A finger lifts this latch to release a robot's side door, and the door must catch again when it is pushed shut. Heights are from the deck's top face, radii from the robot's axis. The latch slides up and down in a pocket 31 mm wide, between radii 160.5 and 172.4, behind a window 27 mm wide that ends at height 20.8. Below, the 3 mm deck has a slot 10.6 mm wide from radius 160.7 to 166.3. The door's top flange, from -4 to -7, has a slot 12 mm wide from radius 160 to 167. A coil spring, 26 mm free, 0.4 N/mm and 6.2 mm inside, pushes down from a seat at height 42.2 and radius 166. A fixed stop faces down at 34.8 on the same line. The door is free after a 4 mm lift. Annual quantity: 60,000.

I mould the latch in acetal, which slides on plastic without grease and survives repeated snapping.

The body is 30 mm wide and 22.8 high, resting on the deck. Its front has a pocket 25.4 mm wide and 8.5 deep with an overhanging upper lip, so a fingertip hooks in and lifts. The spring is squeezed to 19.4 mm and holds the latch down with 2.6 N, which rises to 4.2 N when lifted.

A nose 10 x 5 mm goes down through the deck to -6.7 and enters the door's flange by 2.7 mm. A 4 mm lift clears the flange by 1.3. The nose's outer side is cut at 45°, so the closing door raises the latch by itself.

On top, a 4 x 2.8 mm post keeps the spring in line and meets the fixed stop after exactly 4 mm. The back is hollowed to keep the walls even.

The model, in CadQuery:

```python
"""Latch. A finger pocket that is lifted to draw its nose out of the door.

z counts from the floor, and the deck's top face lies at 343.2. The robot's axis is at x = y = 0, and the latch faces -y.
"""

import cadquery as cq

DECK = 3
DRAFT = 0.6
SMALL_CORNER = 1.2
R = 175
FAN_DECK_Z = 340.2
FAN_DECK_TOP = FAN_DECK_Z + DECK
LATCH_WINDOW = 27
LATCH_W, LATCH_BACK, LATCH_LIFT, NOSE_W, NOSE_T, NOSE_Z = 30, 161, 4, 10, 5, 336.5
LATCH_SEAT, LATCH_STOP, LATCH_SPRING_R = 366, 378, 166


def profile(points, width):
    """A polygon of (y, z) extruded to a width centred on x = 0."""
    return cq.Workplane("YZ", origin=(-width / 2, 0, 0)).polyline(points).close().extrude(width)


high, mid = LATCH_SEAT - FAN_DECK_TOP, (LATCH_SEAT + FAN_DECK_TOP) / 2
back, front = -LATCH_BACK, -LATCH_BACK - NOSE_T
pocket_w = LATCH_WINDOW - 2 * 0.8

body = cq.Workplane("XZ", origin=(0, back, mid)).rect(LATCH_W, high).extrude(R - LATCH_BACK, taper=DRAFT)
rod = cq.Workplane("XY", origin=(0, 0, 300)).circle(R - 3.3).extrude(100)

finger_pocket = (
    profile([(-R, 345), (back - 2.2, 353), (back - 2.2, 362.8), (-R, 363.3)], pocket_w)
    .faces(">Y").edges("|X").fillet(SMALL_CORNER)
)
back_pocket = (
    profile([(back, 345.4), (back - 6, 345.6), (back - 6, 347.8), (back, 351.6)], pocket_w)
    .faces("<Y").edges("|X").fillet(SMALL_CORNER)
)
nose = profile(
    [
        (back, NOSE_Z),
        (back - 0.7, NOSE_Z),
        (front, NOSE_Z + NOSE_T - 0.7),
        (front, FAN_DECK_TOP + 1),
        (back, FAN_DECK_TOP + 1),
    ],
    NOSE_W,
)
# spring guide and upper stop
guide = cq.Workplane("XY", origin=(0, -LATCH_SPRING_R, LATCH_SEAT - 1)).box(
    4, 2.8, LATCH_STOP - LATCH_LIFT - LATCH_SEAT + 1, centered=(True, True, False)
)

result = body.intersect(rod).cut(finger_pocket).cut(back_pocket).union(nose).union(guide)
```
